- Joins a micro servo to the valve shaft of a knee damper and carries the pin that stops the valve.
- Datum: the servo's output face. Its 15-tooth, 4 mm spline is 4.5 mm long. The valve shaft, 2.5 mm across, begins 6 mm below; its flat is centred at 10.2 mm. The housing's floor is at 12.5 mm.
- A fixed 2 mm pin stands 9 mm from the axis, at 90 degrees, and rises from the floor to 8.5 mm below the datum. A 2 mm pin in this part, 8 mm long, meets it when the shaft's flat faces −22 degrees. From there the shaft turns to 55 degrees; angles run anticlockwise, seen from the servo.
- A return spring surrounds the part. Its inside is 9.6 mm and closes by about 0.35 mm as it winds. Its coil ends 7.8 mm below the datum, and its tail runs on down to bear on this part's pin.
- Servo torque: 0.36 N m at most.
- Five a year.

Spline and shaft must share one axis, so both bores are cut in one chucking. Brass C360 turns, broaches and taps well at this size, and the load is small: 0.36 N m at 9 mm puts 40 N on the stop pin.

The body is 11.5 mm long, which leaves 0.5 mm at each end between servo and floor. Its 9 mm outside stays clear of the spring when that is fully wound.

The splined socket is 5 mm deep, and a 2.5 mm bore runs on for the shaft. An M2 set screw bears on the flat. The stop pin's hole is at the same height, below the spring's coil. Two 2 mm pins touch asin(2/9) = 12.8 degrees apart, so the hole lies 90 + 12.8 + 22 = 124.8 degrees from the screw. It is cut 0.01 mm under size for a press fit.

CAD program (build123d, mm):

```python
"""Coupling. z = 0 is its upper end, 0.5 mm below the servo's output face, and z points to the servo.
Angles start at the set screw and run anticlockwise, seen from the servo.
COUPLING_TOP and ARM_Z are heights from the damper's upper pivot, 50.5 mm above the output face."""

import math
from build123d import *

VALVE_REST = -22
PLAY = 0.04
DOWEL_UNDER = 0.01
SPLINE_D = 4
SPLINE_ROOT_D = 3.5
SPLINE_TEETH = 15
COUPLING_D, COUPLING_H, COUPLING_TOP, COUPLING_SOCKET, ARM_Z, ARM_ROOT = 9, 11.5, -51, 5, -60.7, 1.8
STOP_PIN_D = 2
STOP_PIN_Y = 9
STEM_END_D = 2.5
DOWN = (Align.CENTER, Align.CENTER, Align.MAX)


def polar(r, angle):
    return r * math.cos(math.radians(angle)), r * math.sin(math.radians(angle))


ARM_ANGLE = 90 + math.degrees(math.asin(STOP_PIN_D / STOP_PIN_Y)) - VALVE_REST


def facing(point, way):
    """A place whose z points along way."""
    return Plane(point, z_dir=way).location


def radial(r, angle, z):
    return facing((*polar(r, angle), z), (*polar(1, angle), 0))


def half_section(*points):
    """The half section of a turned piece from (diameter, z); a third number reaches the point by an arc of that radius."""
    with BuildSketch(Plane.XZ) as section:
        with BuildLine():
            for a, b in zip(points, points[1:] + points[:1]):
                if len(b) > 2:
                    RadiusArc((a[0] / 2, a[1]), (b[0] / 2, b[1]), b[2])
                else:
                    Line((a[0] / 2, a[1]), (b[0] / 2, b[1]))
        make_face()
    return section.sketch


def sleeve(d, bore, z0, z1, edge=0.3):
    """The half section of a plain ring with broken edges."""
    inner = [(bore + 2 * edge, z1), (bore, z1 - edge), (bore, z0 + edge), (bore + 2 * edge, z0)] if bore else [(0, z1), (0, z0)]
    return half_section((d - 2 * edge, z0), (d, z0 + edge), (d, z1 - edge), (d - 2 * edge, z1), *inner)


def drilled(d, depth):
    Cylinder(d / 2, depth, align=DOWN, mode=Mode.SUBTRACT)


def spline_points(play=0):
    return [polar(((SPLINE_D, SPLINE_ROOT_D)[k % 2] + play) / 2, 180 * k / SPLINE_TEETH) for k in range(2 * SPLINE_TEETH)]


def spline(z, play=0):
    with BuildSketch(Plane.XY.offset(z)) as sketch:
        Polygon(*spline_points(play), align=None)
    return sketch.sketch


with BuildPart() as coupling:
    revolve(sleeve(COUPLING_D, 0, -COUPLING_H, 0), Axis.Z)
    extrude(spline(0, PLAY), -COUPLING_SOCKET, mode=Mode.SUBTRACT)
    drilled(STEM_END_D, COUPLING_H)
    with Locations(radial(COUPLING_D / 2, 0, ARM_Z - COUPLING_TOP)):
        drilled(2, COUPLING_D / 2)
    with Locations(radial(COUPLING_D / 2, ARM_ANGLE, ARM_Z - COUPLING_TOP)):
        drilled(STOP_PIN_D - DOWEL_UNDER, COUPLING_D / 2 - ARM_ROOT)

result = coupling.part
```
